An 8 g camera in a drone's nose is tilted by hand and must keep its angle through vibration, and this piece is its left-hand bearing, 2,000 a year. From the tilt axis, x aft and y up, a 3 mm upright cheek stands 2.5 mm outside the camera's flat side and has a triangular window with corners at (-6, 0), (6, -8.5) and (6, 8.5), rounded to 3, 2 and 2 mm; an M2 screw on the axis goes through into the camera and carries a 5 mm wave washer. The camera's flat back lies 7.8 mm behind the axis, and its travel must end at level and at 40° up.

Friction has to hold the angle, so the piece is soft: moulded TPU, squeezed against the camera's side by the screw. A 2.5 mm flange fills the space between cheek and camera. A plug 1.2 mm deep enters the window. It is 0.2 mm larger all round, so it stays put when the camera is out, and its triangular shape keeps it from turning with the camera.

The plug is shallower than the 3 mm cheek, which leaves the washer sunk in the window. The screw's hole is 2.2 mm.

Behind the camera a wedge stands 1.5 mm inward of the flange. Its apex is at (7.8, -2.8). One flank is upright and meets the camera's back at level; the other leans 40° and meets it at full tilt. Both stops thus come with the moulding.

CAD program (CadQuery, mm):

```python
"""Left camera insert."""

import cadquery as cq
from math import cos, radians, sin, tan

M2_CLEAR = 2.2
CAMERA_W = 19
CAMERA_BACK = 7.8
CHEEK_Y = 12
CHEEK_WINDOW = [(-6, 0, 3), (6, -8.5, 2), (6, 8.5, 2)]  # about the pivot
INSERT_PLUG = 1.2
INSERT_TIGHT = 0.2
INSERT_FLANGE = [(-8.5, 0, 4), (5, -9.3, 2), (13, -9.3, 1.5), (13, 9.3, 1.5), (5, 9.3, 2)]
TILT_RANGE, STOP_H, STOP_FLANK = 40, 1.5, 5  # a wedge behind the camera ends its tilt both ways
INSERT_T = CHEEK_Y - CAMERA_W / 2


def outline(corners, z=0):
    """The closed wire through corners (x, y) or (x, y, radius), at height z."""
    wire = cq.Workplane("XY", origin=(0, 0, z))
    for i, b in enumerate(corners):
        a, c = corners[i - 1], corners[(i + 1) % len(corners)]
        at, radius = cq.Vector(*b[:2]), b[2] if len(b) > 2 else 0
        back = (cq.Vector(*a[:2]) - at).normalized()
        on = (cq.Vector(*c[:2]) - at).normalized()
        half = back.getAngle(on) / 2
        start = at + back * (radius / tan(half))
        wire = wire.lineTo(start.x, start.y) if i else wire.moveTo(start.x, start.y)
        if radius:
            middle = at + (back + on).normalized() * (radius * (1 / sin(half) - 1))
            end = at + on * (radius / tan(half))
            wire = wire.threePointArc((middle.x, middle.y), (end.x, end.y))
    return wire.close()


apex = (CAMERA_BACK, -CAMERA_BACK * tan(radians(TILT_RANGE / 2)))
upper = (apex[0] + STOP_FLANK * sin(radians(TILT_RANGE)), apex[1] + STOP_FLANK * cos(radians(TILT_RANGE)))
stop = [apex, (apex[0], apex[1] - STOP_FLANK, 0.5), (upper[0], apex[1] - STOP_FLANK, 0.5), (*upper, 0.3)]

result = (
    outline(INSERT_FLANGE)
    .extrude(-INSERT_T)
    .union(outline(CHEEK_WINDOW).offset2D(INSERT_TIGHT).extrude(INSERT_PLUG))
    .union(outline(stop, -INSERT_T).extrude(-STOP_H))
    .cut(cq.Workplane("XY").circle(M2_CLEAR / 2).extrude(CHEEK_Y, both=True))
)
```
